Five times a year, a vacuum tool needs the plate by which a robot's quick changer picks it up and passes it air; heights count from the underside, angles from a flat 48 mm off the axis that takes an electrical module on two M3 screws, 19 mm apart at height 4.5 mm. The robot half covers a 100 mm disc, with its face at height 18 mm and steps reaching down to 16 mm inside 78 mm diameter and 13.5 mm inside 65 mm, both with 45° walls; it grips three M6 studs seated at height 16 mm and 39.5 mm radius, at 0°, 120° and 240°, and seals on eight 9 mm air seats at 19 mm radius, at ±30°, ±70°, ±110° and ±150°. Below is a plastic hub with a 19.8 mm spigot 11.5 mm high, four M5 screws at 29 mm radius at 45°, 135°, 225° and 315°, and a 4 mm pin at the same radius at 0°; each air way ends in a push-in cartridge for a 10 mm bore 13 mm deep, and each stud is tightened to 5 kN.

Most of the plate is round, so it is turned from both sides in 6061-T6. The flat and holes are milled, and hard anodising protects the face that the changer meets at every exchange.

Each air seat has a 5 mm bore down to a 4 mm drilling from the rim at mid-height. The cartridge bore then keeps at least 2 mm of metal above it.

Six drillings are radial. The two from the seats at ±110° can't be: a radial 10 mm bore would pass 6.9 mm from a stud's centre and break into its thread. They leave the rim at ±102° instead, which leaves about 3 mm of wall.

The M6 and M5 threads go right through, so they can be tapped without blind ends. The 20 mm bore fits the hub's spigot with 0.2 mm of play. A second pin hole at 180° is spare.

CAD program (build123d, mm):

```python
"""Changer plate."""

import math
from build123d import *

LEAD_IN = 0.5
PLATE_D, PLATE_H, PLATE_BORE, PLATE_EDGE = 100, 18, 20, 0.5
STEP_D, STEP_DEPTH = 78, 2  # both recesses have walls of 45 degrees
WELL_D, WELL_DEPTH = 65, 4.5
FLAT_R = 48
MODULE_SPACING, MODULE_Z, MODULE_THREAD, MODULE_PITCH = 19, 4.5, 3, 0.5
MODULE_TAP_L, MODULE_DRILL_L = 6, 8
STUD_R, STUD_SEAT_D = 39.5, 16
STUD_ANGLES = [0, 120, 240]
FIX_R = 29
FIX_THREAD = 5
FIX_ANGLES = [45, 135, 225, 315]
PIN_ANGLES = [0, 180]  # the second hole is spare
SEAT_R, SEAT_D, SEAT_DEPTH = 19, 9, 1.5
SEAT_BORE, SEAT_BORE_L = 5, 7.5
AIRWAY_D = 4
PORTS = [(way * seat, way * mouth) for way in (1, -1) for seat, mouth in ((30, 30), (70, 70), (110, 102), (150, 150))]
STUD_THREAD = 6
CARTRIDGE_D = 10
CARTRIDGE_L = 13
PIN_D = 4
DRILL_POINT = 0.3  # length of a 118 degree point, in diameters
UP, DOWN = (Align.CENTER, Align.CENTER, Align.MIN), (Align.CENTER, Align.CENTER, Align.MAX)


def polar(radius, angle, z=0):
    return Vector(radius * math.cos(math.radians(angle)), radius * math.sin(math.radians(angle)), z)


def port_mouth(seat, mouth):
    """Where an air port leaves the plate's rim, z outward along its drilling."""
    at = polar(PLATE_D / 2, mouth, PLATE_H / 2)
    return Plane(at, x_dir=(0, 0, 1), z_dir=at - polar(SEAT_R, seat, PLATE_H / 2))


def airway_length(seat, mouth):
    return (polar(PLATE_D / 2, mouth) - polar(SEAT_R, seat)).length


def turned(*points):
    """A round body or hole from its half section, as (radius, z)."""
    with BuildPart(mode=Mode.PRIVATE) as body:
        with BuildSketch(Plane.XZ):
            Polygon(*points, align=None)
        revolve(axis=Axis.Z)
    return body.part


def drilled(diameter, depth):
    """A blind hole down from z = 0, with the drill's point."""
    r = diameter / 2
    return turned((0, 1), (r, 1), (r, -depth), (0, -depth - DRILL_POINT * diameter))


r, bore, e = PLATE_D / 2, PLATE_BORE / 2, PLATE_EDGE
step, floor = PLATE_H - STEP_DEPTH, PLATE_H - WELL_DEPTH
with BuildPart() as plate:
    add(turned((bore + e, 0), (r - e, 0), (r, e), (r, PLATE_H - e), (r - e, PLATE_H), (STEP_D / 2, PLATE_H), (STEP_D / 2 - STEP_DEPTH, step),
               (WELL_D / 2, step), (WELL_D / 2 - step + floor, floor), (bore + e, floor), (bore, floor - e), (bore, e)))
    # flat and tapped holes for an electrical module
    split(bisect_by=Plane.YZ.offset(FLAT_R), keep=Keep.BOTTOM)
    with Locations(Plane.YZ.offset(FLAT_R)), Locations((-MODULE_SPACING / 2, MODULE_Z), (MODULE_SPACING / 2, MODULE_Z)):
        add(drilled(MODULE_THREAD - MODULE_PITCH, MODULE_DRILL_L), mode=Mode.SUBTRACT)
        Cylinder(MODULE_THREAD / 2, MODULE_TAP_L, align=DOWN, mode=Mode.SUBTRACT)
    # spot faces and threads of the locking studs
    with Locations([polar(STUD_R, a, step) for a in STUD_ANGLES]):
        Cylinder(STUD_SEAT_D / 2, STEP_DEPTH, align=UP, mode=Mode.SUBTRACT)
        Hole(STUD_THREAD / 2)
    # threads and pin holes for the hub, from below
    with Locations([polar(FIX_R, a) for a in FIX_ANGLES]):
        Hole(FIX_THREAD / 2)
    with Locations(*[Plane(polar(FIX_R, a), z_dir=(0, 0, -1)) for a in PIN_ANGLES]):
        CounterSinkHole(PIN_D / 2, PIN_D / 2 + LEAD_IN, PLATE_H, 90)
    # air ports: a seat for the robot half's seal, a drilling to the rim, and a bore for the cartridge
    s = SEAT_D / 2
    with Locations([polar(SEAT_R, seat, floor) for seat, mouth in PORTS]):
        add(turned((0, 0), (s + e, 0), (s, -e), (s, -SEAT_DEPTH), (0, -SEAT_DEPTH)), mode=Mode.SUBTRACT)
        add(drilled(SEAT_BORE, SEAT_BORE_L), mode=Mode.SUBTRACT)
    for port in PORTS:
        with Locations(port_mouth(*port)):
            add(drilled(AIRWAY_D, airway_length(*port)), mode=Mode.SUBTRACT)
            add(drilled(CARTRIDGE_D, CARTRIDGE_L), mode=Mode.SUBTRACT)
            add(turned((0, 1), (CARTRIDGE_D / 2 + LEAD_IN + 1, 1), (0, -CARTRIDGE_D / 2 - LEAD_IN)), mode=Mode.SUBTRACT)

result = plate.part
```
